- A toothed sheet for the rotor of a small hybrid stepper motor with 200 steps a turn.
- The rotor has two toothed cups, each 5.5 mm long, with a magnet ring of 10.8 mm between them. The second cup must stand half a tooth on from the first.
- Shaft: a seat 6.78 mm across, with one flat 3.09 mm from the axis that runs under both cups.
- Stator: bore 11.3 mm, teeth at a pitch of 7.2°. The air gap is to be 0.05 mm.
- Torque to pass on: 22 mN·m at most.
- Sheet thickness is 0.5 mm; 33,000 are needed each year, all from one tool if possible.

One sheet can serve both cups if turning it over moves the teeth by half a pitch. I set the tooth pattern a quarter pitch, 1.8°, off the flat. Turned over, it lies 1.8° off the other way, and the difference is the 3.6° that the motor needs. One die therefore makes all 33,000 sheets, from M400-50A.

The outside is 11.2 mm, with 50 teeth 0.35 mm deep. At the rim the gaps are 0.44 mm and the teeth 0.26 mm wide. The gaps narrow to 0.36 mm at the root, which leaves a root of 0.30 mm; parallel gaps would cut it to 0.22 mm.

The bore is 6.8 mm with its flat at 3.1 mm, so it slides on with 0.01 mm a side before bonding. The flat sets the angle only roughly and helps to carry torque: with that play even a centred sheet can turn 0.4° either way, which is 0.04 mm at the rim. A stepped blade in one tooth gap therefore holds the sheets in line, and the cups half a tooth apart, until the glue has set. Sheets are blanked with stock on the teeth, and the bonded cups are ground on the shaft's journals. Stamped edges and fit play would otherwise use up the gap.

CAD program (CadQuery, mm):

```python
"""Rotor lamination. Eleven make a cup. The teeth stand a quarter pitch off the flat, so a cup that is turned over is half a tooth on.
The outside is drawn as ground; the blank is larger by the grinding stock."""

import cadquery as cq

SHEET_T = 0.5
ROTOR_TEETH = 50
TOOTH_GAP, GAP_ROOT, TOOTH_H = 0.44, 0.36, 0.35  # teeth are 0.38 of their pitch wide; the rotor's gaps narrow to the root
CUP_D = 11.2
CUP_BORE = 6.8
CUP_FLAT = 3.1
ROTOR_GAPS = [(k + 0.25) * 360 / ROTOR_TEETH for k in range(ROTOR_TEETH)]
ROTOR_GAP = [(CUP_D / 2 + TOOTH_H, GAP_ROOT / 2 - TOOTH_GAP), (CUP_D / 2 + TOOTH_H, TOOTH_GAP - GAP_ROOT / 2),
             (CUP_D / 2 - TOOTH_H, GAP_ROOT / 2), (CUP_D / 2 - TOOTH_H, -GAP_ROOT / 2)]

gap = cq.Workplane("XY").polyline(ROTOR_GAP).close().extrude(SHEET_T).val()
gaps = (
    cq.Workplane("XY")
    .polarArray(0, ROTOR_GAPS[0], 360, ROTOR_TEETH)
    .eachpoint(lambda loc: gap.moved(loc))
)
flat = (
    cq.Workplane("XY", origin=(CUP_FLAT, 0, 0))
    .box(CUP_BORE / 2 - CUP_FLAT + 0.1, CUP_BORE / 2, SHEET_T, centered=(False, True, False))
)

lamination = (
    cq.Workplane("XY")
    .circle(CUP_D / 2)
    .circle(CUP_BORE / 2)
    .extrude(SHEET_T)
    .cut(gaps)
    .union(flat)
)

result = lamination
```
